- Floor of a cart's swivelling tower. Datum: swivel axis at the plate's underside; y points to the tower's rear.
- Below: a steel hub, 136 across, with a spigot 89.96 x 3 and a 60 mm cable bore. Twelve M8 screws on a 112 circle, the first at 15°, go down through it.
- Sides: 12 mm plates with inner faces at x = ±138. Each has six M5 screws, 96 apart from y = -88 to 392, and an 8 mm dowel at y = 56, all 11 above the datum.
- On top: a 3 kg battery, 181 x 167 with its upright corners rounded to 6, centred at y = 318, which must not slide. Two modules at (-55, 165) and (50, 165), with M4 screws 84 and 74 apart in x. A cover on M5 at (±84, -98).
- An M12 x 1.5 index plunger at y = -96.
- Load: 160 kg, and 230 N m tipping backwards.
- 30 a year.

Everything meets in this plate, so one flat, machined piece of 6061 tooling plate, 276 x 539 x 22 mm, does the job.

- The edge screws and dowels set the thickness. An 8 mm dowel in a 22 mm edge leaves 7 mm on each side.
- Strength follows easily. At the hub's rim, 230 N m / (276 x 22² / 6) = 10 MPa.
- The M8 heads sink 9 mm and still have 13 mm of metal under them.
- A seat of 90 mm, 4 deep, takes the hub's spigot and centres the tower. The 60 mm bore continues the cable way.
- The battery stands in a recess 4 mm deep with 0.5 mm of play all round, so it can't slide and needs only a strap on top.

The top is milled first, then the plate is turned over for the hub's seat. The edges are tapped M5, 15 deep. The finish is grey powder coat, with the hub's seat, the face round it, the threads and the dowel holes masked: a coat of 0.08 mm would take 0.16 mm from the seat's bore, where the spigot has only 0.04 mm of play.

The part in CadQuery (millimetres):

```python
"""Foot plate. Origin on the floor under the swivel axis; the plate's underside, the brief's datum, lies at z = 74."""

import cadquery as cq

SIDES = (1, -1)
PITCH = {4: 0.7, 5: 0.8}
TAP_DRILL = {4: 3.3, 5: 4.2}
CLEAR = {8: 9.0}
COUNTERBORE = {8: 15.0}
LEAD_IN = 0.5
DOWEL_D = 8
DOWEL_DEEP = 15

SLEW = dict(bore=90, inner=112, count=12, start=15)
HUB_BORE = 60
HUB_SPIGOT = 4
INDEX_R = 96
TOWER_X, PLATE_T = 150, 12
INNER_X = TOWER_X - PLATE_T
FOOT_Z = 74
FOOT_TOP = 96
FOOT_MID = (FOOT_Z + FOOT_TOP) / 2
TOE_Y = -115
REAR_Y = 424
TOE_SCREWS = [(s * 84, -98) for s in SIDES]
FOOT_SCREWS = [(392 - 96 * k, 0) for k in range(6)]  # along the plate's sides, at mid-thickness
FOOT_DOWEL_Y = 56
BATTERY, BATTERY_Y, BATTERY_SINK = (181, 167, 77), 318, 4
RELAY_AT, RELAY = (-55, 165), (70, 45, 70)
CONTACTOR_AT, CONTACTOR = (50, 165), (60, 45, 60)
MODULE_EAR = 7


def tap(workplane, points, m, depth):
    """A blind thread, with its core hole 2.5 pitches deeper."""
    return (
        workplane.pushPoints(points).hole(m, depth)
        .pushPoints(points).hole(TAP_DRILL[m], depth + 2.5 * PITCH[m])
    )


def dowel_hole(side):
    """Blind and reamed; the drill goes deeper than the reamer, and leaves its point."""
    core, deep = DOWEL_D - 0.2, DOWEL_DEEP + 0.5
    profile = [
        (INNER_X, 0),
        (INNER_X, DOWEL_D / 2),
        (INNER_X - DOWEL_DEEP, DOWEL_D / 2),
        (INNER_X - DOWEL_DEEP, core / 2),
        (INNER_X - deep, core / 2),
        (INNER_X - deep - 0.3 * core, 0),
    ]
    return (
        cq.Workplane("XY", origin=(0, FOOT_DOWEL_Y, FOOT_MID))
        .polyline([(side * x, y) for x, y in profile])
        .close()
        .revolve(360, (0, 0), (1, 0))
    )


def ears(middle, size):
    reach = size[0] / 2 + MODULE_EAR
    return [(middle[0] + s * reach, middle[1]) for s in SIDES]


FOOT_SINK = 9

foot = (
    cq.Workplane("XY", origin=(-INNER_X, TOE_Y, FOOT_Z))
    .box(2 * INNER_X, REAR_Y - TOE_Y, FOOT_TOP - FOOT_Z, centered=False)
)

# Hub bore, and the slewing ring's seat with its lead-in
foot = (
    foot.faces("<Z").workplane(origin=(0, 0, FOOT_Z))
    .cboreHole(HUB_BORE, SLEW["bore"], HUB_SPIGOT)
    .faces("<Z").edges("%CIRCLE").chamfer(LEAD_IN)
)

foot = (
    foot.faces(">Z").workplane(origin=(0, 0, FOOT_TOP))
    .polarArray(SLEW["inner"] / 2, SLEW["start"], 360, SLEW["count"])
    .cboreHole(CLEAR[8], COUNTERBORE[8], FOOT_SINK)
    .pushPoints([(0, -INDEX_R)])
    .hole(12)  # M12 x 1.5, for the index plunger
)

# Battery tray
tray = (
    cq.Workplane("XY", origin=(0, BATTERY_Y, FOOT_TOP - BATTERY_SINK))
    .box(BATTERY[0] + 1, BATTERY[1] + 1, BATTERY_SINK, centered=(True, True, False))
    .edges("|Z").fillet(6.5)
)
foot = foot.cut(tray)

top = foot.copyWorkplane(cq.Workplane("XY", origin=(0, 0, FOOT_TOP)))
foot = tap(top, TOE_SCREWS, 5, 12)
foot = tap(foot, ears(RELAY_AT, RELAY) + ears(CONTACTOR_AT, CONTACTOR), 4, 10)

for s in SIDES:
    side = cq.Plane(origin=(s * INNER_X, 0, FOOT_MID), xDir=(0, 1, 0), normal=(s, 0, 0))
    foot = tap(foot.copyWorkplane(cq.Workplane(side)), FOOT_SCREWS, 5, 15)
    foot = foot.cut(dowel_hole(s))

result = foot
```
